A slip ring turns with the hollow spindle of an antenna tracker, and its stem must stand still or the wires below it wind up. This part holds the stem. The stem is on the pan axis, 5 mm across with two flats 4.2 mm apart facing the sides, and reaches 5.3 mm below the flat underside of the drive tray. The tray has two M2 threads there, 8.5 mm each side of the axis and 15.6 in front. The turning spindle ends 0.7 mm above that underside. Sensor wires hang 18.9 mm in front of the axis, and the slip ring's own six wires leave downwards. The only load is the slip ring's friction. 500 a year.

The stem already has its wires on when this part is fitted, so a closed hole would have to be threaded over the plug. An open slot slides on from the front instead.

It is flat, so I laser-cut it from 1 mm 304 sheet, with no bend. Tumbling takes off the edges, since wires pass close by on two sides.

The slot is 4.5 mm wide, 0.3 more than the flats, so the stem is not forced sideways if the capsule runs slightly out. The stem can rock about 7° each way, which does no harm to the wires. Two prongs, 2.75 mm wide, reach 1 mm past the stem. The plate widens to 23 mm at the front for its two screws and stops 0.5 mm short of the sensor wires.

The model, in build123d:

```python
"""Slip ring fork."""

from build123d import *

CLEAR = {1.6: 1.8, 2: 2.2, 2.5: 2.7, 3: 3.2}
SHEET_T = 1
STEM_D = 5
STEM_FLATS = 4.2
FORK_PLAY = 0.3
FORK_HALF = [(11.5, -18.4, 2.8), (11.5, -12.6, 3), (5, -4, 3), (5, 3.5, 1)]
SENSOR_Y = -15.4
SENSOR_SCREW = (8.5, -0.2)


def both_sides(*points):
    return [(side * x, y) for x, y in points for side in (1, -1)]


SENSOR_SCREWS = both_sides((SENSOR_SCREW[0], SENSOR_Y + SENSOR_SCREW[1]))  # the tray's two M2 threads: the fork's screws enter from below, those of a sensor board from above


def outline(corners):
    """A polygon through (x, y, radius), each corner rounded by its own radius."""
    with BuildSketch() as sketch:
        Polygon(*[c[:2] for c in corners], align=None)
        for x, y, radius in corners:
            if radius:
                fillet(sketch.vertices().sort_by_distance((x, y, 0))[0], radius)
    face = sketch.faces()[0]
    return Sketch([face if face.normal_at().Z > 0 else -face])


def symmetric(half):
    """The outline whose right half runs through these corners, from the bottom up."""
    return outline(half + [(-x, y, radius) for x, y, radius in reversed(half)])


with BuildPart() as fork:
    with BuildSketch():
        add(symmetric(FORK_HALF))
        with Locations((0, STEM_D)):
            RectangleRounded(STEM_FLATS + FORK_PLAY, 3 * STEM_D + 1, 0.8, mode=Mode.SUBTRACT)
        with Locations(*SENSOR_SCREWS):
            Circle(CLEAR[2] / 2, mode=Mode.SUBTRACT)
    extrude(amount=SHEET_T)

result = fork.part
```
